The robot's main switch goes on the laptop's rear left corner, where a hand finds it from above. One holder a year; the laptop may not be drilled.

Datum: the corner's vertical edge at the laptop's underside. The rear face is 25 mm high here, and the side face runs forward from the corner.

The switch is a rocker with a 31 x 25 mm rim. It snaps into a cut-out of 28.5 x 22 mm in a wall 0.8 to 3 mm thick, and is 17 mm deep. Its four push-on receptacles reach 37 mm below the rim and are fitted from below or behind. The rim should sit about 39 mm above the datum, clear of the plugs.

A bumper bolt points at the laptop 22 mm to the right of the corner and 11.5 mm up. Its end comes within 20.5 mm of the rear face. The bolt's bracket stands 33 mm behind that face. A thumb presses with up to 30 N.

The switch must hang on the outside of a corner, with room for leads below and a moving bolt beside them. I print a cup in PA12; its mixed openings would need several pieces in sheet.

The top is 26 x 34 mm. The cut-out measures 28.7 x 22 mm in a 2 mm ledge, and the pocket below is 1.6 mm longer, so the rocker's snaps can spring out.

One side of the cup is flat and is glued to the laptop's rear face over roughly 18 x 24 mm. A 30 N press is then about 0.07 MPa of mean shear. It also acts 13 mm out from the face: 30 x 13 = 390 N mm, over 18 x 24² / 6 = 1728 mm³, pulls at the glue's upper edge with about 0.23 MPa. Epoxy on roughened faces holds that. A lug 24 mm high reaches round the corner onto the side face, so the cup finds its place. The lug has a groove for a cable tie.

The cup stands 26 mm out from the laptop, but the bolt comes to 20.5 mm. So I cut the lower rear away. The same opening lets fingers push on the receptacles. Toward the bottom the cup narrows to 20 x 30 mm.

CAD program (build123d, mm):

```python
"""Switch bed. White cup on the laptop's corner. The rocker snaps into its top; it is open at the rear, where the leads are pushed on and a bumper bolt passes.

The origin is the middle of the cup's top: 13 mm behind the laptop's rear face, 11 mm to the right of the corner and 39 mm above the laptop's underside.
x points to the rear, y to the right, z up. ROCKER_AT, LAPTOP_REAR and LAPTOP_LEFT are measured from the robot's own origin, on the floor under the middle of its axle.
"""

from build123d import *

ROCKER_CUT_L = 28.5
ROCKER_CUT_W = 22
ROCKER_DEPTH = 17
ROCKER_AT = (183.5, -83, 133)
BED_ROWS = [(0, 0, 26, 34), (-17, 0, 26, 34), (-28, -1, 24, 32), (-38, -3, 20, 30)]
BED_LEDGE, BED_LUG, BED_LUG_Z = 2, (8, 3.5, 24), -23  # the lug lies round the laptop's corner
LAPTOP_REAR = 170.5
LAPTOP_LEFT = -94
TIE_W = 3.6
TIE_T = 1


def block(x0, x1, y0, y1, z0, z1, mode=Mode.ADD):
    """A box between its faces, in the part that is being built."""
    with Locations(((x0 + x1) / 2, (y0 + y1) / 2, (z0 + z1) / 2)):
        Box(abs(x1 - x0), abs(y1 - y0), abs(z1 - z0), mode=mode)


rear, corner, bottom = LAPTOP_REAR - ROCKER_AT[0], LAPTOP_LEFT - ROCKER_AT[1], BED_ROWS[-1][0]
length, width = ROCKER_CUT_L + 0.2, ROCKER_CUT_W
with BuildPart() as bed:
    for z, x, along, across in BED_ROWS:
        with BuildSketch(Plane.XY.offset(z)):
            with Locations((x, 0)):
                RectangleRounded(along, across, 3 - z / 12)
    loft(ruled=True)
    block(rear - BED_LUG[0], rear + 5, corner - TIE_T - 0.2 - BED_LUG[1], corner, BED_LUG_Z - BED_LUG[2] / 2, BED_LUG_Z + BED_LUG[2] / 2)
    with Locations((rear - BED_LUG[0] / 2, corner, BED_LUG_Z)):
        Box(TIE_W + 1, 2 * TIE_T + 0.4, BED_LUG[2], mode=Mode.SUBTRACT)  # the tie's way
    Box(width, length, 2 * BED_LEDGE, mode=Mode.SUBTRACT)  # cut-out of a 31 x 25 rocker
    block(-width / 2, width / 2, -length / 2 - 0.8, length / 2 + 0.8, -BED_LEDGE, -ROCKER_DEPTH - 0.5, Mode.SUBTRACT)
    block(-10, width, -12.4, 2.4, -ROCKER_DEPTH - 0.5, bottom, Mode.SUBTRACT)  # the receptacles' room
    block(1, width, 0, length, -ROCKER_DEPTH - 0.5, bottom, Mode.SUBTRACT)  # the bolt's

result = bed.part
```
